This plate closes the front of a self-driving scanner's chassis. 30 a year. Sizes in mm: x from the centreline, z from the floor.

- It is welded to a steel tub, outer walls at x ±236, underside z 112, top z 318. Two 40 mm square caster arms, undersides at z 228, run along its back.
- Swivelling caster gear fills the space below z 228 outboard of x 255. Side skirts begin at x 383, up to z 296.
- A loaded drawer, 376 wide and up to z 284, slides out through it.
- The deck's sheet rests on it: underside z 408, inner width 826, shoulder radius 83. Guards under it, 86 wide and 3.5 deep at x ±202, slide over the plate.
- The front cover takes M4 screws at (±307, 355) and leans on 22 mm pads at (±215, 195), with a push of 250 N.
- Also fixed here: deck lugs, M4 at (±120, 396); a camera, M4 at (±30, 339), with its lead between; a scanner's bar, M5 at (±25, 314).

The plate has to be welded to the tub, so it is the same S235, 5 mm thick, laser-cut and then drilled and tapped.

The drawer decides the middle. The hatch is 390 wide and reaches z 305, which leaves 7 mm at each side and 21 mm above the load. It is open at the bottom, so two legs 46 mm wide remain, and the cover's pads land on them. A pad stands 16 mm inside the tub's wall: 250 N × 16 mm over a strip 50 mm wide gives about 19 MPa.

Outboard, the wings start at z 228, level with the arms' undersides, and leave the casters free. They stop at x 382 beside the skirts and widen to 405 above them. The top corners have the deck's 83 mm radius, and two notches 5 mm deep let the guards pass. There are two more windows, 166 × 44, under the top edge. All cut edges are broken by 0.3 mm.

The model, in FreeCAD:

```python
"""Front bulkhead, lying on its back: y is the height above the floor, and z points forward. The tray slides out through its hatch."""

import math
import FreeCAD as App
import Part
from FreeCAD import Vector

DECK_Z = 410
SHOULDER_R = 85
EDGE_BREAK = 0.3  # brushed onto the cut edges of pieces that are too large for the tumbler
CAP_SCREWS = [(-307, 355), (307, 355)]
STEREO_Z = 339
DECK_T = 2
SLOT_W, SLOT_LAP = 62, 12
SEAL_T = 1.5
LUG_X, LUG_SIZE = 120, (60, 24, 8)
STEEL_T = 5
TUB_X = 236
TUB_Z = (112, 318)
WING_X, WING_STEP_Z, SHOULDER_X = 382, 299, 405
HATCH_X, HATCH_Z = 195, 305
BAR_SCREWS = [(-25, 314), (25, 314)]
GUARD_T = 2
OUTRIGGER_Z = 228
PORT_D = 20
RAIL_X = 202
CLEAR = {3: 3.4, 4: 4.5, 5: 5.5, 6: 6.6, 8: 9, 10: 11}
SIDES = (-1, 1)


def rims(plate):
    """The edges round both faces of a flat piece."""
    return [e for e in plate.Edges if min(abs(e.CenterOfMass.z), abs(e.CenterOfMass.z - STEEL_T)) < 0.01]


def mirrored(half):
    return [*half, *[(-x, y) for x, y in half[::-1]]]


def corners(solid, points):
    """The upright edges at the given points."""
    return [
        e for e in solid.Edges
        if abs(e.CenterOfMass.z - STEEL_T / 2) < 0.01
        and any(math.dist((e.CenterOfMass.x, e.CenterOfMass.y), p) < 0.01 for p in points)
    ]


def rounded_cutter(x, y, width, height, radius):
    """A block with rounded upright edges, centred on x and y, that reaches through the plate."""
    box = Part.makeBox(width, height, STEEL_T + 2, Vector(x - width / 2, y - height / 2, -1))
    upright = [e for e in box.Edges if abs(e.CenterOfMass.z - STEEL_T / 2) < 0.01]
    return box.makeFillet(radius, upright)


STEREO_HOLES = [(x, STEREO_Z) for x in (-30, 30)]
LUG_SCREWS = [(s * LUG_X, DECK_Z - DECK_T - LUG_SIZE[1] / 2 - 0.1) for s in SIDES]


def bulkhead_outline(wing_z):
    """Closes the tub and the wheel wells, backs the skirts, and carries the deck on its top edge."""
    half = [(TUB_X + 5, TUB_Z[0]), (TUB_X + 5, wing_z), (WING_X, wing_z), (WING_X, WING_STEP_Z), (SHOULDER_X, WING_STEP_Z), (SHOULDER_X, DECK_Z - DECK_T)]
    points = [Vector(x, y, 0) for x, y in mirrored(half)]
    blank = Part.Face(Part.makePolygon(points + points[:1])).extrude(Vector(0, 0, STEEL_T))
    blank = blank.makeFillet(SHOULDER_R - DECK_T, corners(blank, mirrored(half[5:])))
    blank = blank.makeFillet(3, corners(blank, mirrored(half[1:5])))
    openings = [rounded_cutter(x, 362, 166, 44, 15) for x in (-158, 158)]
    for side in SIDES:  # slot guards and brushes pass here
        openings.append(rounded_cutter(side * RAIL_X, DECK_Z - DECK_T, SLOT_W + 2 * SLOT_LAP + 4, 2 * (GUARD_T + SEAL_T + 1.5), 2))
    for opening in openings:
        blank = blank.cut(opening)
    return blank


plate = bulkhead_outline(OUTRIGGER_Z)
plate = plate.cut(rounded_cutter(0, 0, 2 * HATCH_X, 2 * HATCH_Z, 15)).removeSplitter()
plate = plate.makeChamfer(EDGE_BREAK, rims(plate))
for d, points in ((4, CAP_SCREWS + LUG_SCREWS), (CLEAR[4], STEREO_HOLES), (CLEAR[5], BAR_SCREWS), (PORT_D, [(0, STEREO_Z)])):
    for x, y in points:
        plate = plate.cut(Part.makeCylinder(d / 2, STEEL_T + 2, Vector(x, y, -1)))

result = plate
Part.show(result)
```
